Sixteen battery cells are connected in series by links between their M6 poles, carrying 200 A in still air inside a closed case. Along a row, neighbouring poles are nominally 73 mm apart, a millimetre or two more or less with the cells' thickness and the pads between them; at one place the link crosses a divider to a pole 77 mm away. The buyer fits the links by hand and should not have to sort them. Fifteen go into each battery box, 30,000 a year.

One link for both distances spares the buyer a mix-up, so I place the holes 75 mm apart, midway, and make them slots. Each is 7 wide and 10 long, and the pair accepts M6 poles from 71 to 79 mm apart.

The bar is copper, 25 × 3 mm and 100 long with rounded corners. Its full section carries 2.7 A/mm². Beside a slot 18 × 3 = 54 mm² remain, which makes 3.7 A/mm² over a short length. Each slot keeps 9 mm of copper at its sides and 7.5 at the end for the screw to press on. At 30,000 a year a die is worth making: the bar is slotted and blanked in one stroke across the strip. Tumbling takes off the burr, which would otherwise hold the bar off the pole, and tin keeps the contact from oxidising.

The part in FreeCAD (millimetres):

```python
"""Series bar. From pole to pole (M6) along a row; the slots also reach across the divider."""

import FreeCAD as App
import Part
from FreeCAD import Vector

CLEAR = {3: 3.4, 4: 4.5, 5: 5.5, 6: 7, 8: 9}  # screw holes
CELL_PITCH = 73
POLES = 123
BAY_W = 178
DIVIDER_W = 22
BAY_X = (DIVIDER_W + BAY_W) / 2
BAR_W = 25
CUT_R = 3
SERIES_SPAN, SERIES_PLAY, SERIES_T = round((CELL_PITCH + 2 * BAY_X - POLES) / 2), 3, 3


def slot(y):
    """Slot along y, centred on (0, y), through the bar."""
    r = CLEAR[6] / 2
    y0, y1 = y - SERIES_PLAY / 2, y + SERIES_PLAY / 2
    wire = Part.Wire([
        Part.LineSegment(Vector(r, y0, 0), Vector(r, y1, 0)).toShape(),
        Part.Arc(Vector(r, y1, 0), Vector(0, y1 + r, 0), Vector(-r, y1, 0)).toShape(),
        Part.LineSegment(Vector(-r, y1, 0), Vector(-r, y0, 0)).toShape(),
        Part.Arc(Vector(-r, y0, 0), Vector(0, y0 - r, 0), Vector(r, y0, 0)).toShape(),
    ])
    return Part.Face(wire).extrude(Vector(0, 0, SERIES_T))


length = SERIES_SPAN + BAR_W
bar = Part.makeBox(BAR_W, length, SERIES_T, Vector(-BAR_W / 2, -length / 2, 0))
corners = [e for e in bar.Edges if e.BoundBox.ZLength > SERIES_T / 2]
bar = bar.makeFillet(CUT_R, corners)
bar = bar.cut([slot(-SERIES_SPAN / 2), slot(SERIES_SPAN / 2)])

result = bar
Part.show(result)
```
